The thumb presses a pipette's plunger hundreds of times a day, through a cap on the plunger's head. The cap also hides the locknut inside, so it must come off for service. Heights count from the head's underside.

- The head is ten-sided, 17.2 mm across corners and 6.5 mm high. Its top is open in the middle, 9.4 mm across.
- Two nubs, 2.5 mm wide, stand on opposite flats. Their lower edges are at 1.2 mm, 8.46 mm from the axis, and they slope back into the flats above.
- The thumb needs a pad about 20 mm across, without sharp edges.
- It presses with up to 25 N.
- The cap must not turn on the head, nor come off in normal use.
- It is wiped daily with 70% ethanol and used at 10 to 35 °C.
- One cap per pipette, 50,000 pipettes a year.

Polypropylene suits a cap that snaps on and is wiped with ethanol, and it stretches enough to be stripped off a moulding core. That saves slides in the mould.

- **Bead:** it runs round the mouth and stands in by 0.25 mm at the corners. Stripping stretches it by 0.25 / 8.65 = 2.9%.
- **Snap:** the bead catches only under the two nubs, by 8.464 − 8.227 = 0.24 mm, so the skirt bows at two flats instead of stretching all round. A straight pull of an estimated 40 N takes the cap off, which is to be tested.
- **Ten-sided inside:** it fits the head, so the cap cannot turn on it.
- **Top:** its underside rests on the head at 6.5 mm, which keeps the thumb's force off the bead. It is 1.1 mm thick at the centre. Over the 9.4 mm opening, 25 N gives 3 × 3.4 × 25 / (8π × 1.1²) = 8 MPa.
- **Outside:** 20.5 mm across corners and 7.9 mm high, with a rounded shoulder and a top dished 0.3 mm for the thumb.

The model, in FreeCAD:

```python
"""Button cap."""

import math

import FreeCAD as App
import Part
from FreeCAD import Vector

head_d = 17.8
head_h = 6.5
facets = 10
cap_d, cap_h, cap_chamfer = 20.5, 8, 0.8
bead = 0.25
bead_h = 1.2
head_taper = 3


def polygon(corner, z):
    angles = [math.radians(90 + i * 360 / facets) for i in range(facets)]
    points = [Vector(corner * math.cos(a), corner * math.sin(a), z) for a in angles]
    return Part.makePolygon(points + points[:1])


def tapered(corner, height, taper):
    """Corner radius after the flats have drawn in over the height."""
    return corner - height * math.tan(math.radians(taper)) / math.cos(math.pi / facets)


r, inside = cap_d / 2, head_d / 2
cap = Part.makeLoft([polygon(r, 0), polygon(tapered(r, cap_h, 1.5), cap_h)], True, True)

# round shoulder and dished top
shoulder = 1.5
dish_r = ((r - 1.5) ** 2 + 0.4 ** 2) / (2 * 0.4)
dish_z = cap_h - 0.4 + dish_r

# the shoulder arc touches the dish and the 45 degree slope
reach = dish_r + shoulder
k = r - 1.5 + cap_h - shoulder * math.sqrt(2) - dish_z
x = (k + math.sqrt(2 * reach ** 2 - k ** 2)) / 2
center = Vector(x, 0, dish_z + k - x)
angle = math.asin(x / reach)


def on_dish(a):
    return Vector(dish_r * math.sin(a), 0, dish_z - dish_r * math.cos(a))


dish_end = on_dish(angle)
slope_start = center + Vector(shoulder / math.sqrt(2), 0, shoulder / math.sqrt(2))
points = [
    slope_start,
    Vector(r + 0.2, 0, cap_h - 1.7),
    Vector(r + 0.2, 0, cap_chamfer),
    Vector(r - 0.7, 0, 0),
    Vector(0, 0, 0),
    Vector(0, 0, cap_h - 0.4),
]
edges = [Part.LineSegment(a, b).toShape() for a, b in zip(points, points[1:])]
edges.append(Part.Arc(points[-1], on_dish(angle / 2), dish_end).toShape())
edges.append(Part.Arc(dish_end, center + Vector(0, 0, shoulder), slope_start).toShape())
crown = Part.Face(Part.Wire(edges))
cap = cap.common(crown.revolve(Vector(0, 0, 0), Vector(0, 0, 1), 360))

sections = [
    polygon(inside - bead, 0),  # snap bead
    polygon(inside - bead, bead_h / 2),
    polygon(inside, bead_h),
    polygon(tapered(inside, head_h - bead_h, head_taper), head_h),
]
cap = cap.cut(Part.makeLoft(sections, True, True))

result = cap
Part.show(result)
```
